The fill flap of our field robot is a bare aluminium lid that gets hot in the sun. Operators press on it to feel whether it is shut. Give it a blunt, cooler touch plate on top.

Measure from the lid's hinge axis, on the centre line. The lid's flat top runs from 14 mm behind the axis to 192 mm ahead of it. It is 122 mm wide, and 104 mm wide beyond 154 mm ahead. A fixed hood covers everything less than 13 mm ahead of the axis. Two M3 threads sit in the lid, 55 mm ahead and 24 mm each side. A round seal lies under the lid from 51 to 115 mm ahead.

Expect a hand's push of 100 N, rain, and leaves sliding over it. Quantity: 40 a year.

A hand needs a surface that conducts little heat and has no sharp edge. PA12 does both. Forty plain plates a year don't pay for a mould, so it is printed in nylon powder and dyed, in the same material as other small covers.

It is 72 × 102 mm, roughly a palm, and lies from 44 to 146 mm ahead of the hinge. That keeps it 31 mm clear of the hood and ends it 8 mm before the lid narrows. The lid carries it over its whole area, so 100 N only presses it flat, and 4 mm is thick enough.

The corners have an 8 mm radius, and the upper edge a 1 mm chamfer, so that leaves slide off. Two 3.4 mm holes match the lid's threads. Both are near the rear end, and the front end merely rests on the lid. A finger could lift it slightly there, which I accept.

The part in OpenSCAD (millimetres):

```openscad
/*
Flap plate.

The origin is the middle of its underside, 95 mm ahead of the hinge axis; y points back towards the hinge, z up.
FLAP_PLATE_Y and the y of FLAP_SCREWS count rearward from a line 135 mm ahead of that axis.
*/

$fn = 96;
eps = 0.01;

CLEAR_3 = 3.4;
FLAP_PLATE = [72, 102, 4];
FLAP_PLATE_Y = 40;
FLAP_SCREWS = [for (side = [1, -1]) [side * 24, 80]];
CORNER_RADIUS = 8;
CHAMFER = 1;

// An upright block with rounded corners and a chamfered top edge.
module block(size, radius, chamfer) {
    hull()
        for (x = [-1, 1], y = [-1, 1])
            translate([x * (size.x / 2 - radius), y * (size.y / 2 - radius), 0]) {
                cylinder(r = radius, h = size.z - chamfer);
                cylinder(r = radius - chamfer, h = size.z);
            }
}

// Holes up through the plate at points of its underside.
module holes(d, points, depth) {
    for (p = points)
        translate([p.x, p.y, -eps])
            cylinder(d = d, h = depth + 2 * eps);
}

difference() {
    block(FLAP_PLATE, CORNER_RADIUS, CHAMFER);
    holes(CLEAR_3, [for (p = FLAP_SCREWS) [p.x, p.y - FLAP_PLATE_Y]], FLAP_PLATE.z);
}
```
